- Joins one upright of a router's moving gantry to its rail. 300 a year, two per machine.
- Datum: x from the upright's middle, y from the deck's edge (outward negative), z from the deck's top.
- Two rail blocks, 48 wide and 84 long: centres x ±195, y -48, tops at z -17. Each has four M6 threads, 6 deep, on a square of 35.
- The upright, a box 200 long in x, stands on top. A 12 mm drive wall hangs below, from y -99 to -87.
- Sheet covers need M4 threads from above at x ±235, y -30 and x ±155, y -60.
- Screw heads and brackets stand up to 6 mm out from the deck's edge.
- Each block carries up to 3 kN, up or down, when the tool jams.
- The blocks must line up with each other, although the upright is a weldment. Chips and mist.

Welding the upright will pull this plate out of flat, so I laser-cut it from 20 mm S235 and mill the block seat afterwards. The seat is cut 5 deep, which leaves 15 mm over the blocks and a lip along the outside. The lip's edge at y -72 is a shoulder, and both blocks are pushed against it, so they line up.

The lip also reaches over the drive wall, which is welded under it. The plate is 512 x 80, and its inner edge at y -14 stays 8 mm clear of the screw heads on the deck.

Bending is worst at the upright's edge, 95 mm from a block's centre: 3,000 x 95 / (80 x 15² / 6) = 95 MPa, well below the yield point of 225 that S235 plate of 20 mm has.

The counterbores leave 8.7 mm under the M6 heads. A 14 mm screw then reaches 5.3 into the block's 6 mm thread and can't bottom.

CAD program (build123d, mm):

```python
"""Foot plate."""

from typing import NamedTuple
from build123d import *

CUT = Mode.SUBTRACT
BASED = (Align.CENTER, Align.CENTER, Align.MIN)
BOTH = (-1, 1)
CAP = "ISO4762"
BUTTON = "ISO7380"
SUNK = "ISO10642"
PITCH = {3: 0.5, 4: 0.7, 5: 0.8, 6: 1, 8: 1.25, 10: 1.5, 20: 2.5}
CLEARANCE = {3: 3.4, 4: 4.5, 5: 5.5, 6: 6.6, 8: 9, 10: 11}
COUNTERBORE = {4: 7.5, 5: 9.5, 6: 11, 8: 14}
TURNED_TO = {"+x": (0, 90, 0), "-x": (0, -90, 0), "+y": (-90, 0, 0), "-y": (90, 0, 0), "+z": (0, 0, 0), "-z": (180, 0, 0)}


def facing(axis, points):
    """A place at each point, with its z along that axis."""
    return [Location(p, TURNED_TO[axis]) for p in points]


def within(datums, places):
    return [datum * place for datum in datums for place in places]


class Bolts(NamedTuple):
    """A set of like screws: each place is under a head, and grip is the length that passes free."""
    kind: str
    d: int
    length: float
    grip: float
    places: list

    def seen_from(self, datum):
        return self._replace(places=within([datum.inverse()], self.places))

    def laid_on(self, *datums):
        return self._replace(places=within(datums, self.places))

    def behind(self, t):
        """The places of their nuts, on the back of a wall of that thickness."""
        return [place * Pos(0, 0, -self.grip - t) * Rot(180, 0, 0) for place in self.places]


def bolts(kind, d, length, grip, axis, points):
    return Bolts(kind, d, length, grip, facing(axis, points))


class Guide(NamedTuple):
    rail_w: float
    rail_h: float
    width: float
    length: float
    height: float
    gap: float
    across: float
    along: float
    rail_thread: int
    block_thread: int
    seat: float
    depth: float
    hole: float


HG25 = Guide(23, 22, 48, 84, 36, 5.5, 35, 35, 6, 6, 13, 6, 7)  # the low block, HGL25CA


def block_bolts(guide, length, grip):
    return bolts(CAP, guide.block_thread, length, grip, "+z", [(i * guide.along / 2, j * guide.across / 2, guide.height + grip) for i in BOTH for j in BOTH])


X_BLOCK_BOLTS = block_bolts(HG25, 14, 8.7)
LEDGE_TOP = -53
RAIL_OUT = 48
X_BLOCK_OUT = 195
COVER_T = 2
FOOT_L, FOOT_IN, FOOT_OUT, FOOT_T, FOOT_Z = 512, -14, -94, 15, LEDGE_TOP + HG25.height
FOOT_LIP = 5
FOOT_SHOULDER = -RAIL_OUT - HG25.width / 2
FOOT_TOP = FOOT_Z + FOOT_T
FOOT_LOW = FOOT_Z - FOOT_LIP
X_BLOCKS = [Pos(s * X_BLOCK_OUT, -RAIL_OUT, LEDGE_TOP) for s in BOTH]
FOOT_COVER_BOLTS = {s: bolts(BUTTON, 4, 10, COVER_T, "+z", [(s * x, y, FOOT_TOP + COVER_T) for x, y in ((235, -30), (155, -60))]) for s in BOTH}


def block(x, y, z, mode=Mode.ADD):
    """A box between two values on each axis."""
    with Locations((sum(x) / 2, sum(y) / 2, sum(z) / 2)):
        Box(abs(x[1] - x[0]), abs(y[1] - y[0]), abs(z[1] - z[0]), mode=mode)


def rounds(places, d, start, end, mode=Mode.ADD):
    """A cylinder at each place, between two values of its z."""
    with Locations(*[place * Pos(0, 0, min(start, end)) for place in places]):
        Cylinder(d / 2, abs(end - start), align=BASED, mode=mode)


def holes(places, d, start, end):
    rounds(places, d, start, end, CUT)


def lead_in(places, d, z, size=0.5):
    """The chamfer at the mouth of a bore that opens toward +z."""
    with Locations(*[place * Pos(0, 0, z - size) for place in places]):
        Cone(d / 2, d / 2 + size, size, align=BASED, mode=CUT)


def clear(screws, sunk=0):
    """Clearance holes, counterbored where the heads lie that far under the face."""
    holes(screws.places, CLEARANCE[screws.d], -screws.grip, 0)
    if sunk:
        holes(screws.places, COUNTERBORE[screws.d], 0, sunk)
    if screws.kind == SUNK:
        lead_in(screws.places, CLEARANCE[screws.d], 0, (2.24 * screws.d + 0.2 - CLEARANCE[screws.d]) / 2)


def thread_end(screws):
    return screws.length + 2 * PITCH[screws.d]


def tap(screws, through=0):
    """Tapped holes: through a wall of that thickness, or blind, with the tap drill's room under the thread."""
    if not through:
        holes(screws.places, screws.d - PITCH[screws.d], -thread_end(screws) - 2 * PITCH[screws.d], -screws.grip)
    holes(screws.places, screws.d, -screws.grip - through if through else -thread_end(screws), -screws.grip)


def outline(points, radius=0):
    """A closed outline with its corners rounded where a radius is given; a third figure gives a corner its own radius."""
    with BuildSketch(mode=Mode.PRIVATE) as sketch:
        Polygon(*[p[:2] for p in points], align=None)
        for p in points:
            if r := p[2] if len(p) > 2 else radius:
                fillet(sketch.vertices().sort_by_distance((p[0], p[1], 0))[0], r)
    return sketch.sketch


def rectangle(u, v, radius=0):
    return outline([(u[0], v[0]), (u[1], v[0]), (u[1], v[1]), (u[0], v[1])], radius)


def across(axis, sketch, start, end, mode=Mode.ADD):
    """Extrudes a sketch between two values of an axis. Across x it is drawn in (y, z), across y in (x, z)."""
    plane = {"x": Plane.YZ.offset(min(start, end)), "y": Plane.XZ.offset(-max(start, end)), "z": Plane.XY.offset(min(start, end))}[axis]
    extrude(plane * sketch, abs(end - start), dir=plane.z_dir, mode=mode)


def span(size, middle=0):
    return (middle - size / 2, middle + size / 2)


with BuildPart() as plate:
    across("z", rectangle(span(FOOT_L), (FOOT_OUT, FOOT_IN), 3), FOOT_LOW, FOOT_TOP)
    block(span(FOOT_L), (FOOT_SHOULDER, FOOT_IN), (FOOT_LOW, FOOT_Z), CUT)
    clear(X_BLOCK_BOLTS.laid_on(*X_BLOCKS), FOOT_T)
    for screws in FOOT_COVER_BOLTS.values():
        tap(screws, FOOT_T)

result = plate.part
```
